A hand lever works a sheet-metal notcher through this part. It turns 127° of forward swing into a 19.1 mm push.

- Datum: shaft axis, lever raised.
- Shaft: fixed, 20 mm, across a fork 48.4 mm wide. Two lined bushes, 20 x 23 x 15 mm, run on it.
- Roller: hardened steel, 46 mm diameter, 38 mm wide. Its axis stays 7 mm in front of the shaft and goes from 46.9 to 66.0 mm below it.
- Two links, 4.76 mm thick, lift the roller on the return. Their 54 mm eyes are centred 58 mm from the roller's axis.
- Lever: 23.8 mm bar, leaning back 23°, held over its last 46 mm. The grip's middle is 500 mm from the shaft.
- Rest stop: the fork's upright floor, 33.1 mm behind the shaft.
- Loads: 16 kN at the roller per cut, 39 kN overload, 500 N at the grip.
- 200 cuts a day, oiled by can; 1,000 pieces a year.

The links keep their large eyes 58 mm from the roller's axis. A round drum of 2 x (58 - 23) = 70 mm about the same centre therefore stays on the roller at every angle. Set 11 mm off the shaft, it gives the stroke. Bosses of 53.9 mm on both sides carry the links with 0.1 mm play.

Drum and lever socket are one sand casting, so no joint between them has to pass the lever's 500 N x 0.5 m = 250 N m. Ductile iron stands knocks on the lever better than grey iron. The socket is 37 mm outside and 24 mm inside, and bends at its root with 500 x 455 / 4,090 = 56 MPa.

Drum and roller touch along a line, at about √(16,000 x 104,000 / (π x 36 x 13.9)) = 1,000 MPa, so the track is induction hardened. The bushes see only 16,000 / (2 x 15 x 20) = 27 MPa.

Behind the socket a flat heel stands upright when the lever is raised, and meets the fork's floor with a face instead of a line.

The model, in CadQuery:

```python
"""Cam. About the drum's centre, the socket along Z."""

from math import cos, radians, sin, sqrt, tan
import cadquery as cq

OIL_HOLE = 3
BUSH_D = 23
LEAD_IN = 0.6
CAM_D, CAM_W, BOSS_D, BOSS_W = 70, 38, 53.9, 48
THROW = 11
PHASE = 10
LEAN, SOCKET_D, SOCKET_TOP, SOCKET_EDGE, SOCKET_SCREW = 23, 37, 80, 2, 60
SOCKET_BORE = 24
SOCKET_L = 46
HEEL_TOP, CAM_OIL_Y, CAM_OIL_LEAN = 29, 22, 14
CAM_OIL = cq.Plane(
    origin=(0, CAM_OIL_Y, HEEL_TOP),
    xDir=(1, 0, 0),
    normal=(0, sin(radians(CAM_OIL_LEAN)), cos(radians(CAM_OIL_LEAN))),
)
CAM_BORE = THROW * sin(radians(PHASE + LEAN)), -THROW * cos(radians(PHASE + LEAN))


def both_sides(half):
    """The corners of a symmetric outline from those of its right half."""
    return half + [(-x, y) for x, y in reversed(half) if abs(x) > 1e-6]


def cam_drum():
    """The drum, with a flat that runs out of it behind the socket, upright when the lever is raised"""
    r, lean = CAM_D / 2, radians(LEAN)
    return (
        cq.Workplane("YZ")
        .moveTo(r * cos(lean), r * sin(lean))
        .lineTo(r / cos(lean) - HEEL_TOP * tan(lean), HEEL_TOP)
        .lineTo(sqrt(r**2 - HEEL_TOP**2), HEEL_TOP)
        .threePointArc((-r, 0), (r * cos(lean), r * sin(lean)))
        .close()
        .extrude(CAM_W / 2, both=True)
    )


def bush_seat(width):
    """A bore along X with a lead-in at each end."""
    r, half = BUSH_D / 2, width / 2
    return (
        cq.Workplane("XY")
        .polyline(both_sides([(half, 0), (half, r + LEAD_IN), (half - LEAD_IN, r)]))
        .close()
        .revolve(360, (0, 0, 0), (1, 0, 0))
    )


boss = cq.Workplane("YZ").circle(BOSS_D / 2).extrude(BOSS_W / 2, both=True)
socket = (
    cq.Workplane("XY")
    .circle(SOCKET_D / 2)
    .extrude(SOCKET_TOP)
    .faces(">Z")
    .edges()
    .chamfer(SOCKET_EDGE)
)
screw_hole = cq.Workplane("YZ", origin=(0, 0, SOCKET_SCREW)).circle(6 / 2).extrude(-SOCKET_D)
oil_hole = cq.Workplane(CAM_OIL).workplane(offset=1).circle(OIL_HOLE / 2).extrude(-CAM_D / 2)

cam = (
    cam_drum()
    .union(boss)
    .union(socket)
    .faces(">Z")
    .workplane(origin=(0, 0, SOCKET_TOP))
    .hole(SOCKET_BORE, SOCKET_L)
    .cut(bush_seat(BOSS_W).translate((0, *CAM_BORE)))
    .cut(screw_hole)
    .cut(oil_hole)
)

result = cam
```
